Twelve laminated teeth form the stator ring of an eight-pole servo motor; this piece is one sheet of one tooth. About the motor's axis, the ring is shrunk into the 70 mm bore of an aluminium housing that warms to about 75 °C, and a rotor 41 mm across over its band turns inside at 3000 rpm with a peak gap field of 0.85 T. Each tooth is 35 mm tall, is wound alone on a single-spindle winder with 62 turns of 0.7 mm wire over a 0.2 mm liner, and then joins its neighbours at 30° steps. An end cap is pressed into it by an oblong peg, 3.08 mm radially by 1.58 mm, centred at 31.8 mm radius. One tooth is keyed by an M3 cone-point screw from outside. Iron loss must be low at 200 Hz, and 5.04 million sheets are needed a year.

At 200 Hz thin, insulated sheet is needed. I use 0.5 mm M400-50A bought with bonding varnish, stamped and baked seventy high.

The bore is 42 mm, which leaves 0.5 mm over the rotor's band. A tooth gathers the field over 30°: 0.85 × 21 × 0.433 = 7.7 T mm. Over a width of 5.2 mm that is about 1.5 T, and about 1.9 T for a short way beside the peg's slot. The slot ends at 31 mm radius, and the yoke is still about 3 mm deep at the joints.

Slots open only 2.4 mm to the rotor. Each tooth is wound before the ring closes, so no needle has to pass.

A round tongue of 0.7 mm radius fits the next segment's groove with 0.03 mm of play and lines up the ring. The outside is cut to 70.09 mm for the shrink fit. A 0.5 mm groove in the back serves the winder's chuck, and on one tooth takes the screw's point.

CAD program (CadQuery, mm):

```python
"""Stator lamination."""

from math import cos, radians, sin
import cadquery as cq

SLOTS = 12
STATOR_D, STATOR_BORE = 70, 42
SHRINK_FIT = 0.09  # of which 0.045 is lost at 75 C
SHEET_T = 0.5
TOOTH_W, SLOT_START, SLOT_END, SLOT_MOUTH, SLOT_R = 5.2, 21.8, 31, 2.4, 0.5
TONGUE_AT, TONGUE_R, TONGUE_PLAY = 33.5, 0.7, 0.03
PEG_AT = 31.8
PEG_W = 1.5
PEG_L = 3
BACK_GROOVE_R, BACK_GROOVE_DEPTH = 1.5, 0.5


def polar(radius, angle):
    return radius * cos(radians(angle)), radius * sin(radians(angle))


def slot_corners():
    """One slot about the X axis, as (x, y, corner radius); its mouth reaches into the bore."""
    half = radians(180 / SLOTS)
    beside = lambda x, y: (x * cos(half) + y * sin(half), y * cos(half) - x * sin(half))
    lip = (SLOT_START - SLOT_MOUTH / 2 * sin(half)) / cos(half)
    side = [(STATOR_BORE / 2 - 1, -SLOT_MOUTH / 2, SLOT_R), (lip, -SLOT_MOUTH / 2, SLOT_R / 2),
            (*beside(SLOT_START, TOOTH_W / 2), SLOT_R), (*beside(SLOT_END, TOOTH_W / 2), SLOT_R)]
    return [*side, (SLOT_END / cos(half), 0, SLOT_R), *[(x, -y, r) for x, y, r in side[::-1]]]


def stator_slot():
    slot = cq.Workplane("XY").polyline([corner[:2] for corner in slot_corners()]).close().extrude(SHEET_T)
    for x, y, radius in slot_corners():
        slot = slot.edges("|Z").edges(cq.selectors.NearestToPointSelector((x, y, SHEET_T / 2))).fillet(radius)
    return slot


def segment():
    """One tooth, along X, with its share of the yoke; its tongue lies in the next segment's groove."""
    half = 180 / SLOTS
    sector = (
        cq.Workplane("XY")
        .polyline([(0, 0), polar(STATOR_D, -half), polar(STATOR_D, half)])
        .close()
        .extrude(SHEET_T)
    )
    slot = stator_slot()
    return (
        cq.Workplane("XY")
        .circle((STATOR_D + SHRINK_FIT) / 2)
        .circle(STATOR_BORE / 2)
        .extrude(SHEET_T)
        .intersect(sector)
        .cut(slot.rotate((0, 0, 0), (0, 0, 1), half))
        .cut(slot.rotate((0, 0, 0), (0, 0, 1), -half))
        .union(cq.Workplane("XY").moveTo(*polar(TONGUE_AT, half)).circle(TONGUE_R).extrude(SHEET_T))
        .cut(cq.Workplane("XY").moveTo(*polar(TONGUE_AT, -half)).circle(TONGUE_R + TONGUE_PLAY).extrude(SHEET_T))
        # groove for the winder's chuck; on one tooth it takes the set screw
        .cut(
            cq.Workplane("XY")
            .moveTo(STATOR_D / 2 + BACK_GROOVE_R - BACK_GROOVE_DEPTH, 0)
            .circle(BACK_GROOVE_R)
            .extrude(SHEET_T)
        )
    )


peg_hole = cq.Workplane("XY").center(PEG_AT, 0).slot2D(PEG_L, PEG_W).extrude(SHEET_T)

result = segment().cut(peg_hole)
```
